- Houses the stator of a sealed actuator and joins its front and rear plates, 58 mm apart. Datum: the rear face.
- Front plate: a 47 mm cup with an O-ring enters 24.5 mm.
- Stator: 53 mm across, from 7.5 to 27.5 mm, fitted from the rear and bonded; its ends, with their insulation, are up to 50.2 mm across.
- Rear plate: 53 mm spigot, 3.6 mm long, with an O-ring.
- Four M3 tie screws run the full length at ±27.5, ±17.3 mm.
- Dowels at radius 31: 3 mm at 62°, 4 mm into the front; 2 mm at 118°, 3 mm into the rear.
- On the side at 180°: a 2 mm stator pin at 20 mm; M2 label screws at 15.5 and 47.5 mm.
- Room: 75 mm square.
- Load: 0.53 N m from the stator, and its heat.
- IP65; 500 a year.

Apart from the bore, the section is the same from end to end and includes four long screw holes. Drilling those 58 mm deep in every body would be slow, so the body is sawn from a 6063 extrusion, 63 mm square, with the 3.8 mm holes and outer grooves formed by the die. With 4 mm a body for sawing and facing, the year's need is 31 m of bar.

The bore steps from 47 to 51 to 53 mm toward the rear. One tool can therefore cut all three in one holding, which keeps the stator true to the cup. The step from 51 to 53 mm is the stator's stop, and the front coil ends lie in the 51 mm length.

The wall is 5 mm at the middle of each flat, so the label's threads stay blind at 3.1 mm. The stator pin's hole is the only one through the wall. It is 2.05 mm, which leaves a film of adhesive to seal it.

The model, in CadQuery:

```python
"""Motor body."""

import math
import cadquery as cq

PLATE = 7  # flange, middle plate and rear plate
PILOT_H = 3
RETAINER_T = 4.5
GEAR_HOUSING_L = 16
BODY_SIZE, BODY_L = 63, 58
TIE_X, TIE_Y = 27.5, 17.3  # tie screws, through the body's side beads
LABEL_PITCH = 32
LABEL_X = -56.5
SIDE_GROOVES = [(11.2, 12.4, 0.5), (13.5, 15.4, 1.6)]
TOP_GROOVES = [(9.2, 12.0, 1.8)]
SIDE_BEAD, TOP_BEAD, CORNER_FLAT = 20.3, 17.8, 44.5
GLUE = 0.05
TIE_VOID_D = 3.8
DOWEL_D = 2
DOWEL_L = 6
BODY_DOWEL_D, BODY_DOWEL_L = 3, 8
BODY_DOWEL = (31, 62)
REAR_DOWEL = (31, 118)
FIRST_FACE = 5
OUTPUT_FACE = 10
PIN_HEAD_T = 0.6
CHEEK_T = 5
FIRST_CARRIER_T = 3.5
THRUST_T, FLOAT = 0.5, 0.2
CUP_D = 47
CUP_L = 24.5
OUTPUT_BEARING = (17, 30, 7, 21.2)  # 6903: bore, outside, width, inner ring's outside
CARRIER_BEARING = (30, 42, 7, 33.2)  # 6806
ROTOR_BEARING = (8, 22, 7, 12.5)  # 608, sealed, C3 play for the pressed sun and the warm rotor
RETAINER_SPIGOT_L, SPACER_L, LIP_T = 2.7, 0.8, 1  # the spacer is ground to suit, and preloads both outer rings by 0.02
MOTOR_SEAL = (8, 15, 3)
STATOR_D = 53
X_STATOR_PIN = -68
STATOR_PIN_HOLE_D = DOWEL_D + GLUE  # it goes through the sealed wall: the pin is bonded in with the stator's retaining compound
END_TURN_ROOM_D = 51
BALANCE_T = 1.5
X_GEAR_HOUSING = -PLATE - GEAR_HOUSING_L
X_MIDDLE = X_GEAR_HOUSING - PLATE
X_REAR = X_MIDDLE - BODY_L
X_RETAINER = PILOT_H - RETAINER_T
X_SPACER = X_RETAINER - RETAINER_SPIGOT_L - SPACER_L
X_FRONT_BEARING = X_SPACER - OUTPUT_BEARING[2]
X_CAGE = X_FRONT_BEARING - 0.5
X_CHEEK = X_CAGE - CHEEK_T
X_OUTPUT_PLANETS = X_CHEEK - FLOAT - OUTPUT_FACE
X_RING = X_OUTPUT_PLANETS - FLOAT
X_CAGE_SHOULDER = X_RING - LIP_T
X_BACK_BEARING = X_CAGE_SHOULDER - CARRIER_BEARING[2]
X_CARRIER_WASHER = X_BACK_BEARING - 1.5 * FLOAT - THRUST_T
X_FIRST_CARRIER = X_CARRIER_WASHER - FIRST_CARRIER_T
X_FIRST_PLANETS = X_FIRST_CARRIER - FLOAT - FIRST_FACE
X_PIN_HEAD = X_FIRST_PLANETS - FLOAT / 2 - PIN_HEAD_T
X_FIRST_RING = X_PIN_HEAD - FLOAT
X_CUP_FLOOR = X_FIRST_RING - THRUST_T
X_MOTOR_BEARING = X_CUP_FLOOR - MOTOR_SEAL[2] - FLOAT - LIP_T - ROTOR_BEARING[2]
X_STACK_FRONT = X_MOTOR_BEARING - 1 - BALANCE_T


def polar(r, angle):
    return r * math.cos(math.radians(angle)), r * math.sin(math.radians(angle))


def rounded(corners):
    """A closed outline through (x, y, corner radius)."""
    outline = cq.Workplane("XY")
    spots = [cq.Vector(x, y, 0) for x, y, r in corners]
    for k, spot in enumerate(spots):
        r = corners[k][2]
        before = (spots[k - 1] - spot).normalized()
        after = (spots[(k + 1) % len(spots)] - spot).normalized()
        half_angle = before.getAngle(after) / 2
        start = spot + before * (r / math.tan(half_angle))
        middle = spot + (before + after).normalized() * (r / math.sin(half_angle) - r)
        end = spot + after * (r / math.tan(half_angle))
        outline = outline.lineTo(start.x, start.y) if k else outline.moveTo(start.x, start.y)
        outline = outline.threePointArc((middle.x, middle.y), (end.x, end.y))
    return outline.close()


def mirrored(quarter):
    """All four quarters of an outline that is symmetric about both axes."""
    half = quarter + [(-x, y, r) for x, y, r in quarter[::-1]]
    return half + [(-x, -y, r) for x, y, r in half]


def body_outline():
    half = BODY_SIZE / 2

    def side(grooves, bead):
        corners = []
        for start, end, depth in grooves:
            r = min(0.4, depth / 2.5)
            corners += [(half, start, r), (half - depth, start, r), (half - depth, end, r), (half, end, r)]
        return corners + [(half, bead, 2.2), (CORNER_FLAT - bead, bead, 3)]

    return rounded(mirrored(side(SIDE_GROOVES, SIDE_BEAD) + [(y, x, r) for x, y, r in side(TOP_GROOVES, TOP_BEAD)[::-1]]))


STATOR_STOP, CUP_END = X_STACK_FRONT - X_REAR, BODY_L - CUP_L - 0.5
BODY_BORE = [(d / 2, z) for d, z in (
    (CUP_D + 1, BODY_L), (CUP_D, BODY_L - 1.2), (CUP_D, CUP_END), (END_TURN_ROOM_D, CUP_END), (END_TURN_ROOM_D, STATOR_STOP),
    (STATOR_D, STATOR_STOP), (STATOR_D, 1), (STATOR_D + 0.8, 0))]
LABEL_HOLES = [LABEL_X - X_REAR + side * LABEL_PITCH / 2 for side in (-1, 1)]
LABEL_THREAD_L, BODY_WALL = 3.1, (BODY_SIZE - STATOR_D) / 2

bore = (
    cq.Workplane("XZ")
    .polyline(BODY_BORE + [(0, 0), (0, BODY_L)])
    .close()
    .revolve(360, (0, 0, 0), (0, 1, 0))
)

front = cq.Workplane("XY", origin=(0, 0, BODY_L))
rear_dowel = cq.Workplane(cq.Plane((*polar(*REAR_DOWEL), 0), (1, 0, 0), (0, 0, -1)))
label_side = cq.Workplane(cq.Plane((-BODY_SIZE / 2, 0, 0), (0, 0, 1), (-1, 0, 0)))  # local x runs along the body

result = (
    body_outline()
    .extrude(BODY_L)
    .cut(bore)
    .copyWorkplane(front)
    .rarray(2 * TIE_X, 2 * TIE_Y, 2, 2)
    .hole(TIE_VOID_D)
    .copyWorkplane(front)
    .pushPoints([polar(*BODY_DOWEL)])
    .cskHole(BODY_DOWEL_D, 3.6, 90, BODY_DOWEL_L / 2)
    .copyWorkplane(rear_dowel)
    .pushPoints([(0, 0)])
    .cskHole(DOWEL_D, 2.6, 90, DOWEL_L / 2)
    .copyWorkplane(label_side)
    .pushPoints([(z, 0) for z in LABEL_HOLES])
    .hole(2, LABEL_THREAD_L)
    .copyWorkplane(label_side)
    .pushPoints([(X_STATOR_PIN - X_REAR, 0)])  # under the rating plate
    .cskHole(STATOR_PIN_HOLE_D, 2.6, 90, BODY_WALL + 1)
)
```
